Each leg of our outdoor dinosaur figure is screwed down to the base through a small seat. Please design that seat; we need 96 a year.

Take the leg's centre as datum. Below lies a 50 mm wide steel tube that runs across the figure; its middle is 10 mm behind the datum. The tube's top is 12 mm below the deck's surface. The deck has an opening of 58 mm across by 110 mm along the body, with 10 mm corners, centred on the datum.

The leg ends in a flat plate whose underside must lie level with the deck's surface. Two M8 screws hold it, 38 mm in front of and behind the datum, and reach 8 mm below the plate. The worst load is 1.3 kN, down or up. Rain gets in.

The seat must fill 12 mm between tube and deck level and give two M8 screws a hold. A 12 mm plate of S235 does both in one piece: the screws find 8 mm of thread, a full diameter, and do not come out below.

I make it 50 × 102 mm with 12 mm corners, which leaves 4 mm all round in the deck's opening. It is laser-cut, then drilled and tapped M8 at 76 mm centres, and welded across the tube.

The front screw stands 23 mm beyond the tube's edge. Under a 1.3 kN pull, half the load gives 650 N × 23 mm = 15 N·m. On a section of 50 × 12 mm that is about 12 MPa, so no rib is needed. The edges are broken, and the pad is painted with its threads masked.

CAD program (CadQuery, mm):

```python
"""Foot pad."""

import cadquery as cq

SIDES = (1, -1)  # behind the leg's centre, in front of it

DECK_T = 12
FOOT_PLATE = (50, 102)
FOOT_BOLTS = 76
FOOT_PAD_T = DECK_T
thickness = FOOT_PAD_T
radius = 12
hole_d = 8
holes = [(0, y * FOOT_BOLTS / 2) for y in SIDES]

result = (
    cq.Workplane("XY")
    .rect(*FOOT_PLATE)
    .extrude(thickness)
    .edges("|Z")
    .fillet(radius)
    .faces(">Z")
    .workplane(origin=(0, 0, thickness))
    .pushPoints(holes)
    .hole(hole_d)
)
```
